- Marks and protects the place where the hand pushes a painted plastic lid shut.
- Datum: the middle of the lid's front edge, where top and front face would meet.
- The faces meet at 90 degrees and the edge is rounded to 2 mm.
- A filled joint between two lid pieces runs along the front face, 3 mm below the top.
- Fingers lift the lid by its lower edge, 56 mm below the top. That stays free.
- The lid is 438 mm wide.
- Load: about 30 N of push, many times a day, by hands that may wear rings or wet gloves.
- No holes in the lid, which keeps vapour in.
- 200 a year.

Paint wears first where hands always land, so that spot gets a metal skin. It is an angle of 0.8 mm aluminium, laser-cut, folded once and then anodised grey, so that it shows where to push. Grey paint would wear just as the lid's does; the anodised layer grows out of the metal and is much harder. It is also brittle and would crack in the fold, so it comes last.

The strip is 110 mm long, about the width of a hand. The top leg reaches 42 mm back, for the palm, and the front leg 12 mm down. That covers the joint at 3 mm and stays well above the fingers' edge.

The inside of the fold has the same 2 mm radius as the lid's edge, so both legs lie flat and the strip cannot rock. Tape holds it and saves drilling: the top leg alone offers 110 × 40 mm of flat, and the push presses it on.

It stands only 0.8 mm proud of the lid, but even there square corners and the sharp edges of cut sheet can cut skin and tear gloves. So its four free corners are rounded to 5 mm, and its outer edge to 0.3 mm all the way round.

CAD program (FreeCAD, mm):

```python
"""Grip strip. An angle over the lid's front edge, where the hand pushes it shut; the origin is that edge."""

import math

import FreeCAD as App
import Part
from FreeCAD import Vector

EDGE_R = 2
GRIP, GRIP_T = (110, 42, 12), 0.8  # aluminium, anodised grey after folding
CORNER_R, BREAK = 5, 0.3  # the free corners, and the outer edge that hands meet


def bend(radius):
    """The quarter arc of the bend, from the top to the front."""
    x, y, z = -GRIP[0] / 2, EDGE_R, -EDGE_R
    d = radius * math.sqrt(0.5)
    return Part.Arc(Vector(x, y, z + radius), Vector(x, y - d, z + d), Vector(x, y - radius, z)).toShape()


# Section of the bent sheet
x = -GRIP[0] / 2
top = Part.makePolygon([
    Vector(x, EDGE_R, 0),
    Vector(x, GRIP[1], 0),
    Vector(x, GRIP[1], GRIP_T),
    Vector(x, EDGE_R, GRIP_T),
])
front = Part.makePolygon([
    Vector(x, -GRIP_T, -EDGE_R),
    Vector(x, -GRIP_T, -GRIP[2]),
    Vector(x, 0, -GRIP[2]),
    Vector(x, 0, -EDGE_R),
])
section = Part.Face(Part.Wire(top.Edges + [bend(EDGE_R + GRIP_T)] + front.Edges + [bend(EDGE_R)]))
grip = section.extrude(Vector(GRIP[0], 0, 0))

corners = [
    e for e in grip.Edges
    if abs(abs(e.CenterOfMass.x) - GRIP[0] / 2) < 1e-3
    and (abs(e.CenterOfMass.y - GRIP[1]) < 1e-3 or abs(e.CenterOfMass.z + GRIP[2]) < 1e-3)
]
grip = grip.makeFillet(CORNER_R, corners)

rear = [
    e for e in grip.Edges
    if abs(e.CenterOfMass.y - GRIP[1]) < 1e-3 and abs(e.CenterOfMass.z - GRIP_T) < 1e-3
]
grip = grip.makeFillet(BREAK, rear)  # from the rear it runs on round the whole outer edge, which is tangent throughout

result = grip
Part.show(result)
```
